Two upright keels, each 4.9 mm thick, form the sliding nose of a small robot. This cross piece keeps them parallel when the robot turns and drags the nose sideways with up to 0.8 N. Measured from the nose's centre line and the underside of the floor plate above, the keels stand at ±5 mm, and each has a slot 5.16 mm wide, open at the top and ending 5 mm down. Higher up, where the keels' teeth enter the floor plate, two beads narrow the slot's mouth to 4.96 mm, and the rib has to pass between them.

The ground is 12.05 mm below the floor plate, and joints of 1 mm have to be crossed. Only the keels may touch. At the rib's outer face their curved edge is 9.56 mm deep. The floor plate closes the slots after assembly. Pupils build and strip the nose by hand; 2,000 ribs are needed each year.

The rib drops into the keels from above, so it carries matching slots from below: 4.96 mm wide, ending 5 mm under its top edge. That leaves 0.03 mm on each side of a keel, close enough to hold it upright without force. The top edge is straight and lies against the floor plate, which shuts the rib in. It needs no teeth or fastener of its own.

The depth is set by the keels' curve. At 9.5 mm the rib ends just inside the 9.56 mm found at its outer face and 2.5 mm above the ground, so a table joint meets the keels first.

The ends are rounded to an 11.5 mm radius, which makes the rib 23 mm wide at the top and leaves material outside both keels. It is routed from solid PVC, 4.9 mm thick, with round reliefs in the slots' inner corners.

The part in FreeCAD (millimetres):

```python
"""Skid rib, drawn lying flat: y points up, and y = 0 is the underside of the floor plate."""

import FreeCAD as App
import Part
from FreeCAD import Vector

CELL = 5  # sheet as sold; also the keels' distance from the centre line, and the slots' end below the top edge
PITCH = 2 * CELL
THICK = 4.9  # the sheet is skimmed, so that no fit hangs on its +-0.2
GRIP = 0.02  # each side of a slot stands so far inside a width of 5
SLOT = CELL - 2 * GRIP  # width of the rib's slots
RELIEF_R = 1.2  # the cutter's round relief in inner corners
RELIEF_IN = 0.65  # its centre, from both sides of the corner
RIB_R = 11.5
RIB_DEEP = 9.5  # the ribs end inside the keels' curve, so that only the curve meets an edge
UNDERSIDE = -THICK / 2


def cutout(w, h):
    """A rectangular opening with a round relief in each corner."""
    opening = Part.makeBox(w, h, THICK, Vector(-w / 2, -h / 2, UNDERSIDE))
    relief = Part.makeCylinder(RELIEF_R, THICK, Vector(0, 0, UNDERSIDE))
    relief.rotate(Vector(0, 0, 0), Vector(0, 0, 1), -90)  # seam inside the opening at its upper corners
    x = w / 2 - RELIEF_IN
    y = h / 2 - RELIEF_IN
    reliefs = [relief.translated(Vector(i * x, j * y, 0)) for i in (-1, 1) for j in (-1, 1)]
    return opening.multiFuse(reliefs)


lap = cutout(SLOT, 2 * PITCH)
disc = Part.makeCylinder(RIB_R, THICK, Vector(0, 0, UNDERSIDE))
band = Part.makeBox(4 * RIB_R, RIB_DEEP, THICK, Vector(-2 * RIB_R, -RIB_DEEP, UNDERSIDE))
plate = disc.common(band)
for x in (-CELL, CELL):
    plate = plate.cut(lap.translated(Vector(x, -CELL - PITCH, 0)))

result = plate.removeSplitter()
Part.show(result)
```
